This part closes the encoder end of a 40 mm square servo motor against water jets, 100,000 times a year; z runs rearward from its rim, which lies on a gasket and three stops. M2 × 25 pan-head screws hold it at (9.7, −18.3), (−18.3, 9.7) and (17.6, 10.6), it must clear 5.8 mm square bosses at (−16.5, 16.5) and (16.5, −16.5) and hex keys along the other diagonal at ±16.3, and inside it are a 35.6 mm platform at the mouth and leads up to z = 23.5. Its +y side carries, at y = 22.2, a cable hood with a 22 by 15 mm wall centred on x = 6.8, z = 11.9, sealed by a gasket and held by M1.6 screws at (x, z) = (11, 2.4), (−0.5, 2.4) and (10.3, 21.4) and a 2 mm peg at (17, 2.2), and an 11 by 5 mm socket at (5, 10.2).

A pad, a window, a gasket groove and screw ribs on one box would mean much milling in metal. Moulded in glass-filled PBT they come out of the tool, with one slide from +y for everything in the pad.

The wall is 1.8 mm and the length 25.6 mm, which leaves 0.3 mm over the leads. All four corners step in to 12.9 mm, clear of bosses and keys. Two of the screws lie so near the sides that the wall needs ribs of 4.6 mm round them, which stand out 0.6 mm. The heads sit at z = 20.2, so 4.8 mm of each screw passes the rim. These holes are long, and they widen both ways from the middle, because pins from both halves of the mould meet there.

The pad rises 2.2 mm above the side. Its groove, 1.4 mm wide and 1.1 deep, runs under the hood's wall. Holes of 2.6 mm take brass inserts, since M1.6 threads in plastic would soon strip.

CAD program (build123d, mm):

```python
"""Encoder cover. Its rim lies at z = 56.8 here, not at 0, and places on the pad are given as (-x, z)."""

import math
from build123d import *

FLANGE = 40
HALF = FLANGE / 2
COVER_Z = 56.8
BODY_LENGTH = 82.4
LIP_R = 1
MOULD_DRAFT = 0.6
COVER_WALL, COVER_RELIEF, COVER_EDGE_R = 1.8, (12.9, 12.9, 3.7), 0.6
COVER_SCREWS = [(9.7, -18.3), (-18.3, 9.7), (17.6, 10.6)]
RIB_D, RIB_INSIDE_D, RIB_END, COVER_HOLE_D = 4.6, 5.2, 77, 2.2
HEAD_ROOM_R, HEAD_ROOM_WALL = 2.5, 1.5
PAD_H, PAD_R = 2.2, 1.5
ENCODER_PAD = (-7.4, 68.7, 25.2, 23.8)
ENCODER_HOOD = (-6.8, 68.7, 22, 15)
ENCODER_SCREWS = [(-11, 59.2), (0.5, 59.2), (-10.3, 78.2)]
ENCODER_PEG = (-17, 59)
HOOD_PEG_L = 1.6
HOOD_PEG_HOLE_D = 2.3
PAD_UNDERSIDE = -1.2  # where the encoder pad overhangs the corner
GROOVE_W, GROOVE_DEPTH, GROOVE_INSET, GROOVE_R, GROOVE_RIB = 1.4, 1.1, 0.3, 1.6, 0.8  # the groove lies under the hood's wall
INSERT_D = 2.6
INSERT_HOLE_DEPTH = 2.6
ENCODER_SOCKET = (-5, 67, 11, 5)
DECK = Plane(origin=(0, HALF, 0), x_dir=(-1, 0, 0), z_dir=(0, 1, 0))
UP = (Align.CENTER, Align.CENTER, Align.MIN)
DOWN = (Align.CENTER, Align.CENTER, Align.MAX)


def slope(angle):
    return math.tan(math.radians(angle))


def rounded(corners, plane=Plane.XY):
    """A sketch through corners (x, y) or (x, y, radius)."""
    with BuildSketch(plane) as sketch:
        Polygon(*[c[:2] for c in corners], align=None)
        for x, y, radius in (c for c in corners if len(c) == 3):
            fillet(sketch.vertices().sort_by_distance((x, y, 0))[0], radius)
    return sketch.sketch


def section(corners):
    """Half the section of a round piece, through corners (r, z)."""
    return rounded(corners, Plane.XZ)


def oblong(x, y, width, length, radius, plane=Plane.XY, grow=0):
    with BuildSketch(plane) as sketch:
        with Locations((x, y)):
            RectangleRounded(width + 2 * grow, length + 2 * grow, radius)
    return sketch.sketch


def square_with(half, corners, lip=LIP_R):
    """The corners of a square body, anticlockwise from +x +y: each has a radius or a relief (wall in x, wall in y, radius)."""
    points = []
    for (i, j), corner in zip(((1, 1), (-1, 1), (-1, -1), (1, -1)), corners):
        if isinstance(corner, tuple):
            x, y, radius = corner
            points += [(i * half, j * y, lip), (i * x, j * y, radius), (i * x, j * half, lip)][:: i * j]
        else:
            points.append((i * half, j * half, corner))
    return points


def hole_tool(corners):
    with BuildPart() as tool:
        revolve(section(corners), Axis.Z)
    return tool.part


def drafted_pin(d, length, draft=MOULD_DRAFT):
    """A round feature that stands on z = 0 and narrows upward."""
    return hole_tool([(0, 0), (d / 2, 0), (d / 2 - length * slope(draft), length), (0, length)])


def head_room(x, y, grow=0):
    """The open corner that the head of a cover screw stands in."""
    size = 4 * HEAD_ROOM_R
    reach = size / 2 - HEAD_ROOM_R
    with BuildPart() as room:
        extrude(oblong(x + math.copysign(reach, x), y + math.copysign(reach, y), size, size, HEAD_ROOM_R + grow, Plane.XY.offset(RIB_END - grow), grow), amount=size, taper=-MOULD_DRAFT)
    return room.part


def cover_corners(inset=0):
    x, y, radius = COVER_RELIEF
    return square_with(HALF - inset, [(x - inset, y - inset, radius + inset)] * 4)


def cover_outline(z, wall=0):
    """The cover's outline at z with its draft, or the outline that lies a wall inside it."""
    return rounded(cover_corners(wall + (z - COVER_Z) * slope(MOULD_DRAFT)), Plane.XY.offset(z))


def cover_room(grow=0):
    """The inside of the cover."""
    wall = COVER_WALL - grow
    with BuildPart() as room:
        loft([cover_outline(COVER_Z, wall), cover_outline(BODY_LENGTH - wall, wall)], ruled=True)
        fillet(room.faces().sort_by(Axis.Z)[-1].edges(), COVER_EDGE_R)
        for x, y in COVER_SCREWS:
            add(head_room(x, y, HEAD_ROOM_WALL - grow), mode=Mode.SUBTRACT)
    return room.part


def groove_band(hood, inset, width, plane=Plane.XY):
    """A band that runs inset inside the outer wall of a hood's gasket groove."""
    with BuildSketch(plane) as band:
        add(oblong(*hood, GROOVE_R - inset, grow=-GROOVE_INSET - inset))
        add(oblong(*hood, max(GROOVE_R - inset - width, 0.5), grow=-GROOVE_INSET - inset - width), mode=Mode.SUBTRACT)
    return band.sketch


def cover_openings():
    """The gasket's groove, the socket's recess and window, and the holes for the inserts and the hood's peg in the encoder pad."""
    top = DECK.offset(PAD_H)
    with BuildPart() as openings:
        extrude(groove_band(ENCODER_HOOD, 0, GROOVE_W, top), amount=-GROOVE_DEPTH)
        extrude(oblong(*ENCODER_HOOD, 0.5, top, -GROOVE_INSET - GROOVE_W - GROOVE_RIB), amount=-GROOVE_DEPTH)
        extrude(oblong(*ENCODER_SOCKET, 0.6, top, 0.15), amount=-PAD_H - COVER_WALL - 0.6, taper=1)
        with Locations(top):
            with Locations(*ENCODER_SCREWS):
                Cylinder(INSERT_D / 2, INSERT_HOLE_DEPTH, align=DOWN)
            with Locations(ENCODER_PEG):
                Cylinder(HOOD_PEG_HOLE_D / 2, HOOD_PEG_L + 0.3, align=DOWN)
    return openings.part


def encoder_pad(z):
    """The section of the pad under the encoder hood, which overhangs one corner."""
    x, _, width, _ = ENCODER_PAD
    draft = (z - COVER_Z) * slope(MOULD_DRAFT)
    left, right, under = -x - width / 2 + draft, -x + width / 2 - draft, HALF + PAD_UNDERSIDE + draft
    return rounded([(left, under), (right, under, PAD_R), (right, HALF + PAD_H), (left, HALF + PAD_H)], Plane.XY.offset(z))


lean, rib = slope(MOULD_DRAFT), RIB_END - COVER_Z
screws = [(x, y, COVER_Z) for x, y in COVER_SCREWS]
with BuildPart() as room:
    add(cover_room())
    with Locations(*screws):
        Cone(RIB_INSIDE_D / 2, RIB_INSIDE_D / 2 + rib * lean, rib, align=UP, mode=Mode.SUBTRACT)
with BuildPart() as cover:
    loft([cover_outline(COVER_Z), cover_outline(BODY_LENGTH)], ruled=True)
    fillet(cover.faces().sort_by(Axis.Z)[-1].edges(), COVER_EDGE_R)
    for x, y in COVER_SCREWS:
        add(head_room(x, y), mode=Mode.SUBTRACT)
    with Locations(*screws[:2]):
        add(drafted_pin(RIB_D, rib))
    loft([encoder_pad(COVER_Z), encoder_pad(COVER_Z + ENCODER_PAD[3])], ruled=True)
    add(room.part, mode=Mode.SUBTRACT)
    with Locations(*screws):
        mouth = COVER_HOLE_D / 2 + rib / 2 * lean  # the screw holes widen both ways from their middle
        add(hole_tool([(0, 0), (mouth, 0), (COVER_HOLE_D / 2, rib / 2), (mouth, rib), (0, rib)]), mode=Mode.SUBTRACT)
    add(cover_openings(), mode=Mode.SUBTRACT)

result = cover.part
```
